A bicycle's front derailleur pushes the chain sideways with a sheet steel cage. This piece hangs the cage on the derailleur's two links. Take the middle of the inner link pin as datum: x along the pins, y up, z outward.

The links are 15.6 mm wide, with eyes of 3.8 mm radius, and swing on 4 x 22 mm pins at z = 0 and z = 14. The return spring, round the outer pin, rests one leg on this piece at y = -4.5. On the small chainring, a limit screw in the outer link stops against this piece's outer face, at x = 0, y = -6.4 and z = 15.2. The cage's flat top, 20 mm long in x, lies at y = -10.26 and runs from z = 9.9 to 17.4, where the bends begin. It has two 3.2 mm holes at x = ±4.5 and z = 12.3, and its sheet is 1.5 mm thick. The cage must come off for repair.

A forced shift pushes the cage sideways with up to 100 N, about 20 mm below its top. Water and grit come straight off the tyre. We build 2,000 derailleurs a year.

The piece is a small bridge: two cheeks for the pins and a solid roof under them for the cage. Investment casting in A356 gives that shape with little machining; it is then drilled and polished.

The cheeks are 3 mm thick and 16 mm apart, so the links have 0.4 mm of end play. Pins of 4 mm press into 3.97 mm holes. The roof starts 4.5 mm below the pins, 0.7 mm clear of the links' eyes, and is 5.8 mm thick down to the cage.

Two M3 holes go up through it. A 6 mm screw then has 4.5 mm of thread and stays below the links. Under a forced shift to the large chainring the chain pushes the cage inward, and it levers about the start of its inner bend, 2.4 mm from the screws: 100 x 20 / 2.4 / 2 = 417 N each. The other way it levers about the roof's outer edge, 2.9 mm from them, and the load is less. Over about 21 mm² of thread 417 N is 20 MPa, which the casting bears.

The model, in CadQuery:

```python
"""Front carrier."""

from math import cos, radians, sin
import cadquery as cq

CRANK_BACK = 42
SPIDER = 5
COG = 1.9
LINK_GAP = 14
LINK_WIDTH = 16
CHEEK = 3
PIN = 4
ROOF = 4.5
FRONT_LINK = 18
FRONT_SWING = (35, 5)
FRONT_PINS = (-16, 151, 24)
GUIDE_TOP = 126

FRONT_OUT = FRONT_PINS[2] + FRONT_LINK * sin(radians(FRONT_SWING[0]))
CHAIN_LINE = CRANK_BACK + SPIDER + COG / 2
PIN_LENGTH = LINK_WIDTH + 2 * CHEEK
ROOF_OUT = LINK_GAP + 1.2

GUIDE_SCREWS = [(x, CHAIN_LINE - 1.3) for x in (-4.5, 4.5)]
CARRIER = FRONT_PINS[1] - FRONT_LINK * cos(radians(FRONT_SWING[0])) - GUIDE_TOP


def knuckle():
    """Two cheeks over a roof, about the inner link's pin."""
    half = LINK_WIDTH / 2
    body = (
        cq.Workplane("XY")
        .box(PIN_LENGTH, CARRIER - ROOF, ROOF_OUT + 4, centered=False)
        .translate((-half - CHEEK, -CARRIER, -4))
    )
    cheek = (
        cq.Workplane("XY")
        .box(CHEEK, CARRIER + 4.2, LINK_GAP + 8.2, centered=False)
        .edges("|X")
        .edges(">Y or >Z")
        .fillet(4)
    )
    for x in (-half - CHEEK, half):
        body = body.union(cheek.translate((x, -CARRIER, -4)))
    return body


pin_holes = (
    cq.Workplane("YZ")
    .pushPoints([(0, z) for z in (0, LINK_GAP)])
    .circle((PIN - 0.03) / 2)
    .extrude(PIN_LENGTH, both=True)
)

screw_holes = (
    cq.Workplane("XZ", origin=(0, -CARRIER, 0))
    .pushPoints([(x, z - FRONT_OUT) for x, z in GUIDE_SCREWS])
    .circle(3 / 2)
    .extrude(-7.5)
)

result = knuckle().cut(pin_holes).cut(screw_holes)
```
